Job: the upright plate beside a robot's driven wheel. It carries one side of the axle, holds the drive motor, and ties the deck to the front and rear beams.

Datum is the axle: x rearward, y up. The floor is at y = -28 and the deck's underside at y = 47, with screw holes at x = -24, 40 and 104. The 8 mm square beams lie across the plate's ends at y = 0; their near faces are at x = -96 and x = 115. The screws are 3.5 mm thread-forming; they reach 10 mm into the plate from the deck and 11 mm from the beams. The kit axle is a cross, 4.8 mm across with arms 1.8 mm wide, and turns at 50 rpm. The motor's pin holes are 4.8 mm, at (32, ±8), (96, 0) and (96, 16). Its stall torque is 0.4 N m. The plate has 8.4 mm of room between the motor's spacers and the wheel's hub.

The wheel puts about 9 N on the plate. If the robot tips forward, the front beam pushes up with 25 N. Dry indoor floors. Two needed in all.

One plate has to be bearing, motor mount and bracket, so it is milled from 8 mm ABS sheet; the edge holes are drilled in a jig.

The axle runs in a plain 5.1 mm hole. The tip of one arm may carry it all: at 9 N over 1.8 x 8 mm the pressure is 0.63 MPa, and it rubs at only 13 mm/s, so no bush is needed. The stalled motor puts only about 0.4/0.064 = 6 N on its pins.

The lower edge is at y = -14 behind the axle, 14 mm above the floor. Ahead of it the plate narrows to an arm 12 mm high. A forward tip bends this arm: 25 N at 28 mm on about 180 mm³, less the pin hole, gives 3.9 MPa. Eight spare kit holes run forward from x = -16 on an 8 mm pitch.

Two windows with 5 mm corners lighten the deep part. Pilots of 2.8 mm, 12 mm deep, take the deck's three screws in the top edge and one beam screw in each end.

The model, in CadQuery:

```python
"""Inner rail."""

import cadquery as cq

PITCH = 8
KIT_HOLE = 4.8
AXLE_BEARING = 5.1
PILOT = 2.8
PILOT_DEPTH = 14
DECK_Z = 75
WHEEL_D = 56
AXLE_Z = WHEEL_D / 2
RAIL_T = 8
RAIL_FRONT, RAIL_REAR = -96, 115  # from the axle
INNER_RAIL_SCREWS = (-24, 40, 104)
DRIVE_LUGS = [(32, 0), (96, 8)]
DRIVE_PINS = [(y, z + k * PITCH) for y, z in DRIVE_LUGS for k in (-1, 1)]


def outline(points):
    """A plate with a polygon outline; a third number rounds that corner."""
    shape = cq.Workplane("XY").polyline([p[:2] for p in points]).close().extrude(RAIL_T)
    for x, y, r in (p for p in points if len(p) == 3):
        corner = cq.selectors.NearestToPointSelector((x, y, RAIL_T / 2))
        shape = shape.edges("|Z").edges(corner).fillet(r)
    return shape


RAIL_TOP = DECK_Z - AXLE_Z
INNER_RAIL = [(RAIL_FRONT, -6), (-40, -6, 10), (-20, -14, 10), (RAIL_REAR, -14, 3), (RAIL_REAR, RAIL_TOP), (-34, RAIL_TOP), (-66, 6, 10), (RAIL_FRONT, 6)]
INNER_RAIL_WINDOWS = [(-2, 19, 48, 20), (64, 12, 44, 34)]
INNER_RAIL_HOLES = [*[(-k * PITCH, 0) for k in range(2, 10)], *DRIVE_PINS, *DRIVE_LUGS]
RAIL_CORNER = 5


def rail(corners, windows, screws):
    body = outline(corners)
    for x, y, w, h in windows:
        window = cq.Workplane("XY").center(x, y).rect(w, h).extrude(RAIL_T)
        body = body.cut(window.edges("|Z").fillet(RAIL_CORNER))
    axle = cq.Workplane("XY").circle(AXLE_BEARING / 2).extrude(RAIL_T)
    pilots = (
        cq.Workplane("XZ", origin=(0, RAIL_TOP, RAIL_T / 2))
        .pushPoints([(x, 0) for x in screws])
        .circle(PILOT / 2)
        .extrude(PILOT_DEPTH - 2)
    )
    return body.cut(axle).cut(pilots)


kit_holes = cq.Workplane("XY").pushPoints(INNER_RAIL_HOLES).circle(KIT_HOLE / 2).extrude(RAIL_T)
front_pilot = cq.Workplane("YZ", origin=(RAIL_FRONT, 0, RAIL_T / 2)).circle(PILOT / 2).extrude(PILOT_DEPTH - 2)
rear_pilot = cq.Workplane("YZ", origin=(RAIL_REAR, 0, RAIL_T / 2)).circle(PILOT / 2).extrude(-(PILOT_DEPTH - 2))

result = (
    rail(INNER_RAIL, INNER_RAIL_WINDOWS, INNER_RAIL_SCREWS)
    .cut(kit_holes)
    .cut(front_pilot)
    .cut(rear_pilot)
)
```
